A robot carries three identical cameras with ring lamps. This part closes the front of each camera's housing and holds camera and lamp on one axis.

- Housing front: 44 mm square, with a 37 mm square opening, whose corners are rounded to 7.5 mm, and four M2.5 threads in the metal of those corners, at ±18.3 mm both ways from the lens axis.
- Camera: barrel 28 mm in diameter and 11 mm long, in front of a body 32 mm square. It is bonded in from behind.
- Lamp: ring 40 mm outside and 28.4 mm inside, body 2 mm thick with LEDs 2 mm higher. A 1.2 mm lead leaves its back 17.3 mm above the lens axis and must reach the housing.
- The light must not be shaded, and screw heads should not stand proud.
- IP65, knocks from door frames. 180 a year. The part is bedded on the housing in liquid gasket, and the lead is potted in its hole.

Camera, lamp and screws all compete for a 44 mm square, so the part is a stepped plate milled from 6061-T6, 6 mm thick.

From the front, a 40.2 mm recess 3 mm deep takes the ring lamp. Its body sits below the face and its LEDs stand 1 mm proud, so the rim throws no shade. The remaining 3 mm floor has a 28.1 mm hole that centres the barrel, and the camera's square body is bonded against its back.

The lamp's lead passes a 2.2 mm hole in that floor. At 17.3 mm from the axis its edge is 0.2 mm clear of the camera body, so the lead runs straight back into the housing.

The four screws sit in the corners, outside the lamp. Their counterbores leave 3.4 mm under the head, and a 2.5 mm high head then ends just under the face.

CAD program (FreeCAD, mm):

```python
"""Camera bezel. The origin is on the lens axis, and z = 0 is the back, which lies on the housing; z looks ahead, y up."""

import FreeCAD as App
import Part
from FreeCAD import Vector

CLEAR = {2: 2.4, 2.5: 2.9, 3: 3.4, 4: 4.5, 5: 5.5, 6: 6.6, 8: 9}
COUNTERBORE = {2: 4.3, 2.5: 5.1, 3: 6.2, 4: 7.6, 5: 9.5, 6: 11}
LAMP_LEAD = (0, 17.3)
BEZEL, BEZEL_THICK, BEZEL_SCREWS = 44, 6, [(y, z) for y in (-18.3, 18.3) for z in (-18.3, 18.3)]
ORIGIN = [(0, 0)]


def holes(points, d, start, end):
    """Cylinders at points (x, y), from one height to another."""
    return [Part.makeCylinder(d / 2, abs(end - start), Vector(x, y, min(start, end))) for x, y in points]


def counterbored(points, m, face, seat, end):
    return holes(points, COUNTERBORE[m], face, seat) + holes(points, CLEAR[m], seat, end)


bezel = Part.makeBox(BEZEL, BEZEL, BEZEL_THICK, Vector(-BEZEL / 2, -BEZEL / 2, 0))
bezel = bezel.makeFillet(3, [e for e in bezel.Edges if e.BoundBox.ZLength > 1])

cutters = holes(ORIGIN, 40.2, 3, BEZEL_THICK)
cutters += holes(ORIGIN, 28.1, 0, 3)
cutters += holes([LAMP_LEAD], 2.2, 0, 3)
cutters += counterbored(BEZEL_SCREWS, 2.5, BEZEL_THICK, 3.4, 0)
for cutter in cutters:
    bezel = bezel.cut(cutter)

result = bezel.removeSplitter()
Part.show(result)
```
